- Job: holds the gas nozzle below a laser welding head. The beam and the argon pass down inside it, and a wire guide's clamp grips it outside.
- Datum: lower face of the head's focus ring, on the beam axis.
- Focus ring: internal thread M18 × 1, 12 mm deep, with a 12 mm bore above. The beam must meet nothing narrower.
- Gas nozzle: internal thread M16 × 1, 9 mm deep. Its seat must lie 90 mm below the datum.
- Clamp: 22 mm bore, 14 mm high, centred 64 mm below the datum. It must slide on and be set at any angle.
- Load: nozzle, clamp and wire guide, under 0.3 kg.
- Heat and spatter from the weld.
- One per robot, 300 a year.

Beam, gas and clamp all share one axis, so this is a turned piece. 6061-T6 is light on the end of the arm and carries heat away from the nozzle.

A 12 mm bore runs straight through, equal to the focus ring's. The outside is 21.94 mm, which lets the 22 mm clamp slide and turn before it is tightened. The body is 90 mm long between its two shoulders, so nozzle and head each seat on a face and the threads only pull them together.

The upper spigot is 10 mm long in a 12 mm thread, and the lower one 8 mm in a 9 mm thread, so neither bottoms first. Each thread has a 2 mm relief at the shoulder. The lower relief is the thinnest place, with 14.4 mm outside and a 1.2 mm wall, but it carries only the nozzle. Each half is drilled and threaded in its own chucking.

The model, in build123d:

```python
"""Nozzle tube."""

from build123d import *

LANCE_D = 22
LANCE_L = 90
LANCE_THREAD = 18
LANCE_BORE = 12
NOZZLE_THREAD = 16
NOZZLE_SPIGOT = 8


def section_of(profile):
    """A turned piece's half section, for revolve."""
    with BuildSketch(Plane.XZ) as half:
        Polygon(*profile, align=None)
    return half.sketch


LANCE_R, NOZZLE_R, LANCE_TOP_R = (LANCE_D - 0.06) / 2, NOZZLE_THREAD / 2, LANCE_THREAD / 2
LANCE_END = -LANCE_L - NOZZLE_SPIGOT
LANCE_PROFILE = [(LANCE_BORE / 2, LANCE_END), (NOZZLE_R - 0.8, LANCE_END), (NOZZLE_R, LANCE_END + 0.8), (NOZZLE_R, -LANCE_L - 2),
                 (NOZZLE_R - 0.8, -LANCE_L - 2), (NOZZLE_R - 0.8, -LANCE_L),
                 (LANCE_R - 0.5, -LANCE_L), (LANCE_R, 0.5 - LANCE_L), (LANCE_R, 0), (LANCE_TOP_R - 0.8, 0), (LANCE_TOP_R - 0.8, 2), (LANCE_TOP_R, 2),
                 (LANCE_TOP_R, 9.2), (LANCE_TOP_R - 0.8, 10), (LANCE_BORE / 2, 10)]

with BuildPart() as tube:
    revolve(section_of(LANCE_PROFILE), Axis.Z)

result = tube.part
```
